The rear half of a 400 A, 400 V three-pole breaker housing carries the current parts and the switching mechanism; 6,000 are needed a year. From the middle of its back (x across, y up, z outward) it takes poles at x 0 and ±48, each with a 30 x 4 conductor at z 10 above and a 28 x 4 heater at z 11 below, both rising at |y| 88.5 to 92.5 to pads at z 32, |y| 113, with an M10 nut and two M4 screws from behind; two more M4 screws from behind in each conductor at y 76 and each heater at y -68, 9 to either side of the pole's middle; a yoke 3 thick under each heater; in each pole an arc chute 41 x 34 at y 66 and a flame screen 1.5 thick at y 87; phase barriers in both ends at x ±24 and ±75; a mechanism on four M4 screws at (±12, ±27); shafts of 14 at y -6, z 36 and 7.6 at y -76, z 61; a 5 mm rod at (66, -24) in one breaker and (-66, -24) in its neighbour; a lid at z 65 on 4.2 screws at (±70, ±109.5); and M6 bolts at (±22, ±109.5) into an earthed plate. Cables pull 578 N outward along y and, while they are dressed, lean on a lug at |y| 163 with 250 N outward along z, heaters reach 110 °C, and the neighbours leave 154 x 270.

The case must insulate, stand beside heaters at 110 °C and hold against the cables. BMC does all three, and a press forms the whole interior in one shot.

- The compartments and bearings open to the seam at z 65, with 0.6° of draft. The bearings are slots, so the assembled shafts drop in from the front.
- Each pole has its own compartment, 43.4 wide at the seam, which leaves partitions of 4.6.
- A buttress 14 wide stands behind the rise of each conductor and heater. At a heater, 578 N on about 14 x 8 mm is 5.2 MPa.
- The M10 nuts lie captive under the pads, so they can't hold the pads down. The M4 screws do, from seats 19.5 deep, which keeps their live heads 16 mm from the earthed plate. A cable's 250 N at |y| 163 tips its pad about |y| 97 with 16.5 N m. That puts about 620 N on the outer screw and 18 MPa under its head, which BMC bears several times over.
- A recess 1.5 deep in the back takes an insulating sheet over the other screw wells.
- The rod runs in a boss that reaches z 21, bored 5.3. Both sides have one, so both breakers share the case.

CAD program (CadQuery, mm):

```python
"""Breaker case."""

from math import cos, radians, tan
import cadquery as cq

DRAFT = 0.6
SHUT_OFF = 3  # draft of the edges at which a mould's core shuts on its cavity
RUN = 0.1  # for play at the captive nuts and the buttresses
SIDES = (-1, 1)
CLEARANCE = {3: 3.4, 3.5: 3.9, 4: 4.5, 5: 5.5, 6: 6.6, 10: 11}
BREAKER_W = 150
BREAKER_H = 257
SEAM = 65
POLE_PITCH = 48
POLES = (-POLE_PITCH, 0, POLE_PITCH)
ROOM_W, ROOM_L, FLOOR = 43.4, 194, 5  # a pole's compartment at the seam
POCKET_W = 31.4
POCKET_MOUTH, POCKET_MOUTH_D = 34.6, 2.5  # at the seam; the mouths of the case's pockets flare toward it
BOLT_X, BOLT_Y, BOLT_HOLE = 22, 109.5, 6.6
LID_SCREW_X = 70
GROOVE_Y, GROOVE_D, GROOVE_MOUTH = 124.5, 6.5, 4  # for the phase barriers
SIDE_LINE_Y = -23
BACK_SHEET_W, BACK_SHEET_L, BACK_SHEET_T = 143, 182, 1.5
SCREW_SEAT, SCREW_WELL = 6, 8.8  # of the screws that come in from the back
LID_PILOT, LID_PILOT_L = 3.4, 18
TERMINAL_WELL, TERMINAL_CORE = 14.5, (30, 22)  # room for the screw's tip, and the coring behind it
LAP_Y, LAP_L, LAP_T, LAP_H = 50, 88, 1.6, 3  # tongue and groove between the arc chambers
BARRIER_Y, BARRIER_T, BARRIER_TOP = 36.8, 2.5, 25  # between each arc chamber and the mechanism
BUTTRESS_W, BUTTRESS_TOP = 14, 27  # takes the cable's pull off a conductor's rise
TERMINAL_Y = 113
TERMINAL_Z = 36
CONDUCTOR_W, CONDUCTOR_T, CONDUCTOR_SEAT, CONDUCTOR_RISE = 30, 4, 10, 92.5
LOOP_Y = 48
CONDUCTOR_NUTS = [(9 * s, 76) for s in SIDES]
HEATER_W, HEATER_SEAT, HEATER_END = 28, 11, -40  # the load conductor, of brass
HEATER_SCREWS = [(9 * s, -68) for s in SIDES]
TERMINAL_SEAT = TERMINAL_Z - CONDUCTOR_T
PAD_SCREWS, PAD_SCREW_SEAT = [(10 * s, 8 * s) for s in SIDES], 19.5  # two screws from the back hold each terminal's pad down on the case
CHUTE_Y, CHUTE_L, CHUTE_W = 66, 32, 36
CHEEK_T = 1.5
RIB, RIB_H = (5, 3), 40
SCREEN_Y = CHUTE_Y + CHUTE_L / 2 + RIB[1] + 2.1
CROSSBAR_AT, CROSSBAR_D = (-6, 36), 14
FOOT_Y = 27
FOOT_L = 12
FOOT_SCREW_X = 12
TRIP_AT = (-76, 61)
TRIP_JOURNAL = 7.6
YOKE_T = 3
FEELER_X = 66
ROD_D = 5
ROD_BOSS = 9
ROD_BOSS_TOP = 21
LOCK_Y = -24
LOCK_PLAY = 0.3


def pads(places, width, height, radius=0):
    sketch = cq.Sketch().push(places).rect(width, height)
    return sketch.reset().vertices().fillet(radius) if radius else sketch


def discs(places, diameter):
    return cq.Sketch().push(places).circle(diameter / 2)


def corners(x, y):
    return [(x * sx, y * sy) for sx in SIDES for sy in SIDES]


def front(z, sketch, height, taper=0):
    """The sketch extruded from depth z to the front."""
    return cq.Workplane("XY", origin=(0, 0, z)).placeSketch(sketch).extrude(height, taper=taper)


def back(z, sketch, height, taper=0):
    """The sketch extruded from depth z to the wall."""
    return front(z, sketch, -height, taper)


ROD_GUIDES = [(s * FEELER_X, LOCK_Y) for s in SIDES]
LID_SCREWS = corners(LID_SCREW_X, BOLT_Y)
LINE_SCREWS, LOAD_SCREWS = ([(x + dx, y) for x in POLES for dx, y in pair] for pair in (CONDUCTOR_NUTS, HEATER_SCREWS))
CONDUCTOR_SCREWS = LINE_SCREWS + LOAD_SCREWS
TERMINALS = [(x, s * TERMINAL_Y) for s in (1, -1) for x in POLES]
TERMINAL_FIXINGS = [(x + dx, y + dy) for x, y in TERMINALS for dx, dy in PAD_SCREWS]
FOOT_SCREWS = corners(FOOT_SCREW_X, FOOT_Y)
PARTITIONS = [s * POLE_PITCH / 2 for s in SIDES]


def end_pockets(width, start, radius=0):
    return pads([(x, s * (start + 20)) for x in POLES for s in SIDES], width, 40, radius)


def barrier_grooves():
    """Bores and mouths of the phase barriers' grooves; the corners have half a groove each."""
    bores = discs(corners(POLE_PITCH / 2, GROOVE_Y) + corners(BREAKER_W / 2, GROOVE_Y - 2), GROOVE_D)
    return bores, pads(corners(POLE_PITCH / 2, BREAKER_H / 2), GROOVE_MOUTH, 2 * (BREAKER_H / 2 - GROOVE_Y))


def journal_slot(x, centre, diameter):
    """A bearing that is open to the seam."""
    (y, z), half = centre, diameter / 2 + 0.15
    flare = (SEAM - z) * tan(radians(DRAFT))
    return (
        cq.Workplane("YZ", origin=(x, 0, 0))
        .moveTo(y - half, z)
        .threePointArc((y, z - half), (y + half, z))
        .lineTo(y + half + flare, SEAM)
        .lineTo(y - half - flare, SEAM)
        .close()
        .extrude(4, both=True)
    )


def pocket_mouths():
    """The flared mouths of the case's terminal pockets; they reach out past its ends."""
    places = [(x, s * BREAKER_H / 2) for x in POLES for s in SIDES]
    return back(SEAM, pads(places, POCKET_MOUTH, 2 * POCKET_MOUTH_D, 2), SEAM - TERMINAL_SEAT, SHUT_OFF)


NUT = {3: (5.5, 2.4), 6: (11, 5), 10: (16, 8.4), 12: (14, 3)}  # across flats, height


seat, seat_l, buttress_l = CONDUCTOR_SEAT - FLOOR, 35, ROOM_L / 2 - CONDUCTOR_RISE
rib_ys = [CHUTE_Y + s * ((CHUTE_L + RIB[1]) / 2 + 1.2) for s in SIDES] + [SCREEN_Y + (CHEEK_T + RIB[1]) / 2 + 0.15]
ribs = [(x + s * (CHUTE_W / 2 + 2), y) for x in POLES for s in SIDES for y in rib_ys]

case = (
    back(SEAM, pads([(0, 0)], BREAKER_W, BREAKER_H, 1.5), SEAM, DRAFT)
    .cut(back(SEAM, pads([(x, 0) for x in POLES], ROOM_W, ROOM_L, 2), SEAM - FLOOR, DRAFT))
    .cut(back(SEAM, end_pockets(POCKET_W, ROOM_L / 2 - 2), SEAM - TERMINAL_SEAT, DRAFT))
    .cut(pocket_mouths())
)
for groove in barrier_grooves():
    case = case.cut(back(SEAM, groove, SEAM, -DRAFT))
case = case.cut(back(SEAM, discs([(s * BREAKER_W / 2, SIDE_LINE_Y) for s in SIDES], 0.8), SEAM, -DRAFT))

# Seats for conductors, yokes and the mechanism, barriers, buttresses, ribs that locate chutes and screens, the interlock rod's guides, and the partitions' tongues
case = (
    case.union(front(FLOOR, pads([(x, LOOP_Y + seat_l / 2) for x in POLES], CONDUCTOR_W + 1, seat_l, 1), seat, 3))
    .union(front(FLOOR, pads([(x, HEATER_SCREWS[0][1]) for x in POLES], HEATER_W + 4, SCREW_WELL + 3, 1), HEATER_SEAT - YOKE_T - FLOOR, 3))
    .union(front(HEATER_SEAT - YOKE_T, pads([(x, HEATER_SCREWS[0][1]) for x in POLES], HEATER_W + 2, SCREW_WELL + 0.6, 1), YOKE_T, 3))
    .union(front(FLOOR, pads([(x, HEATER_END - 5) for x in POLES], HEATER_W, 8, 1), HEATER_SEAT - YOKE_T - FLOOR, 3))
    .union(front(FLOOR, pads([(x, BARRIER_Y) for x in POLES], ROOM_W + 1, BARRIER_T), BARRIER_TOP - FLOOR, DRAFT))
    .union(front(FLOOR, pads([(x, s * (ROOM_L - buttress_l + RUN) / 2) for x in POLES for s in SIDES], BUTTRESS_W, buttress_l), BUTTRESS_TOP - FLOOR, DRAFT))
    .union(front(FLOOR, pads([(0, s * (FOOT_Y + 1.5)) for s in SIDES], ROOM_W + 1, FOOT_L + 5), seat, 3))
    .union(front(FLOOR, pads(ribs, *RIB), RIB_H, DRAFT))
    .union(back(ROD_BOSS_TOP, pads(ROD_GUIDES, ROD_BOSS, ROD_BOSS, 1), ROD_BOSS_TOP - FLOOR, -DRAFT))
    .union(front(SEAM, pads([(x, LAP_Y) for x in PARTITIONS], LAP_T, LAP_L), LAP_H, 2))
)
for x in PARTITIONS:
    case = case.cut(journal_slot(x, CROSSBAR_AT, CROSSBAR_D)).cut(journal_slot(x, TRIP_AT, TRIP_JOURNAL))

# captive nuts M10
nuts = (
    cq.Workplane("XY", origin=(0, 0, TERMINAL_SEAT))
    .pushPoints(TERMINALS)
    .polygon(6, (NUT[10][0] + 0.4) / cos(radians(30)))
    .extrude(-(NUT[10][1] + RUN), taper=DRAFT)
)
case = case.cut(nuts).cut(back(TERMINAL_SEAT, discs(TERMINALS, CLEARANCE[10] + 0.3), TERMINAL_WELL, DRAFT))

# From the back: coring, the sheet's recess and the screws' wells
case = (
    case.cut(front(0, pads(TERMINALS, *TERMINAL_CORE, 3), TERMINAL_WELL, 1))
    .cut(front(0, pads([(0, 0)], BACK_SHEET_W + 0.6, BACK_SHEET_L + 0.6, 1), BACK_SHEET_T))
    .cut(front(0, discs(CONDUCTOR_SCREWS + FOOT_SCREWS, SCREW_WELL), SCREW_SEAT, 1))
    .cut(front(0, discs(CONDUCTOR_SCREWS + FOOT_SCREWS, CLEARANCE[4]), HEATER_SEAT))
    .cut(back(PAD_SCREW_SEAT, discs(TERMINAL_FIXINGS, SCREW_WELL), PAD_SCREW_SEAT, -DRAFT))
    .cut(front(PAD_SCREW_SEAT, discs(TERMINAL_FIXINGS, CLEARANCE[4]), TERMINAL_SEAT - PAD_SCREW_SEAT, -DRAFT))
    .cut(back(ROD_BOSS_TOP, discs(ROD_GUIDES, ROD_D + LOCK_PLAY), ROD_BOSS_TOP, -DRAFT))
    .cut(back(SEAM, discs(corners(BOLT_X, BOLT_Y), BOLT_HOLE), SEAM, -DRAFT))
    .cut(back(SEAM, discs(LID_SCREWS, LID_PILOT), LID_PILOT_L))
)

result = case
```
